This part closes a drone's two-cell battery pack for good, once the cells are in.

Datum: rim of the ABS case, height 0, at the middle of its plan.

- The rim is 40.6 x 74.6 mm outside with 1.5 mm corners, and its wall is 0.9 mm thick. The front wall is open for 14 mm, where a connector comes up to the rim.
- The pack slides under a roof at +1.3 mm, front end first, until a wall stops its front. That wall is open for 14 mm at the connector.
- The cells' tops are at -2.6 mm, with a soft pad on them. The cells swell with age.
- A latch under the rear has an upright stem, 2.6 mm across, 30 mm behind the middle. Its top is at -1.5 mm and must be stopped after rising 1.5 mm. The user presses it off centre, and it must not tilt.
- A coil spring round the stem, 5.5 mm inside, pushes up with at most 2 N.
- Users must not be able to open the pack.
- 100,000 a year.

The pack must stay shut, and the case is ABS, so the lid is ABS too and is welded on by ultrasound. A pointed ridge, 0.3 mm high, runs round the underside over the middle of the case's wall. It melts first and makes the joint. It is left out over the connector, where there is no wall to weld to.

The roof allows only 1.3 mm, so the plate is 1.1 mm thick. Tongues 1 mm deep, just inside the case's walls, centre it before welding.

From the underside a sleeve hangs 6 mm down round the latch's stem, with 0.25 mm of play at its top. It keeps the latch square when a finger presses one end. The plate closes the sleeve, so the stem stops there after 1.5 mm. The sleeve is about 5 mm across outside, which lets the spring sit round it and bear on the plate.

Everything but the flat top hangs downward, so the mould needs no slides. The gate is in the middle of the front edge, over the connector. The wall that stops the pack is open there, so the gate's stub can't hold the pack off it.

CAD program (OpenSCAD, mm):

```openscad
// Battery lid. Heights are from the drone's floor: the case's rim is at Z = 57.8, and the middle of its plan at Y = 13.5. The rear is toward +Y.

$fn = 96;
eps = 0.01;

RIB = 0.95;
COVE = 0.5;  // radius round the plate's top edge
PACK_W = 41;
PACK_FRONT = -24;
PACK_TAIL = 51;
PACK_Z = 40.7;
PACK_TOP = 58.9;
PACK_WALL = 0.9;
PACK_LID = 1.1;
PACK_CORNER = 1.5;
DIRECTOR = 0.3;  // the ridge that melts when the lid is welded on
DIRECTOR_INSET = 0.45;
SOCKET = [14, 6, 5.5];
TONGUE = 1;
LATCH_Y = 43.5;
LATCH_STEM_D = 2.6;
LATCH_SLEEVE = [4.9, 6];
DRAFT = 0.6;

PACK_MID = (PACK_FRONT + PACK_TAIL) / 2;
PACK_L = PACK_TAIL - PACK_FRONT;
PACK_RIM = PACK_TOP - PACK_LID;
PACK_DRAFT = 2 * (PACK_RIM - PACK_Z) * tan(DRAFT);  // the case is this much narrower at its rim

size = [PACK_W - PACK_DRAFT, PACK_L - PACK_DRAFT];
line = [for (v = size) v - 2 * DIRECTOR_INSET];

// Hull of one child at each corner of a rectangle, r in from its sides
module corners(size, r) {
    hull()
        for (x = [-1, 1], y = [-1, 1])
            translate([x * (size[0] / 2 - r), PACK_MID + y * (size[1] / 2 - r), 0])
                children();
}

module plate() {
    translate([0, 0, PACK_RIM])
        corners(size, PACK_CORNER)
            rotate_extrude()
                polygon(concat(
                    [[0, 0], [PACK_CORNER, 0]],
                    [for (a = [0:5:90])
                        [PACK_CORNER - COVE + COVE * cos(a), PACK_LID - COVE + COVE * sin(a)]],
                    [[0, PACK_LID]]
                ));
}

// Rounded block, of that size and corner radius at the ridge's tip and growing by the draft toward the rim
module ridge_block(size, r, draft, over = 0) {
    high = DIRECTOR + eps + 2 * over;
    r_tip = r - over * tan(draft);
    translate([0, 0, PACK_RIM - DIRECTOR - over])
        corners(size, r)
            cylinder(h = high, r1 = r_tip, r2 = r_tip + high * tan(draft));
}

module director() {
    difference() {
        ridge_block([for (v = line) v + 0.1], 1.1, 30);
        ridge_block([for (v = line) v - 0.1], 1, -30, eps);
        translate([-(SOCKET[0] + 1) / 2, PACK_FRONT - 2, PACK_RIM - DIRECTOR - eps])
            cube([SOCKET[0] + 1, 4, DIRECTOR + 3 * eps]);
    }
}

module tongue(x, y, w, l) {
    translate([x - w / 2, y - l / 2, PACK_RIM - TONGUE])
        cube([w, l, TONGUE + eps]);
}

difference() {
    union() {
        plate();
        director();

        // Locating tongues
        for (hand = [1, -1]) {
            tongue(hand * (PACK_W / 2 - PACK_WALL - 0.75), PACK_MID, RIB, PACK_L - 8);
            tongue(hand * 14, PACK_FRONT + PACK_WALL + 0.75, 8, RIB);
        }
        tongue(0, PACK_TAIL - PACK_WALL - 0.75, 8, RIB);

        // The latch's stem runs in this sleeve, so that it rises square when it is pressed at one end
        translate([0, LATCH_Y, PACK_RIM - LATCH_SLEEVE[1]])
            cylinder(
                h = LATCH_SLEEVE[1] + eps,
                r1 = LATCH_SLEEVE[0] / 2,
                r2 = LATCH_SLEEVE[0] / 2 + (LATCH_SLEEVE[1] + eps) * tan(DRAFT)
            );
    }
    translate([0, LATCH_Y, PACK_RIM - LATCH_SLEEVE[1] - eps])
        cylinder(
            h = LATCH_SLEEVE[1] + eps,
            r1 = (LATCH_STEM_D + 0.25) / 2 + (LATCH_SLEEVE[1] + eps) * tan(DRAFT),
            r2 = (LATCH_STEM_D + 0.25) / 2
        );
}
```
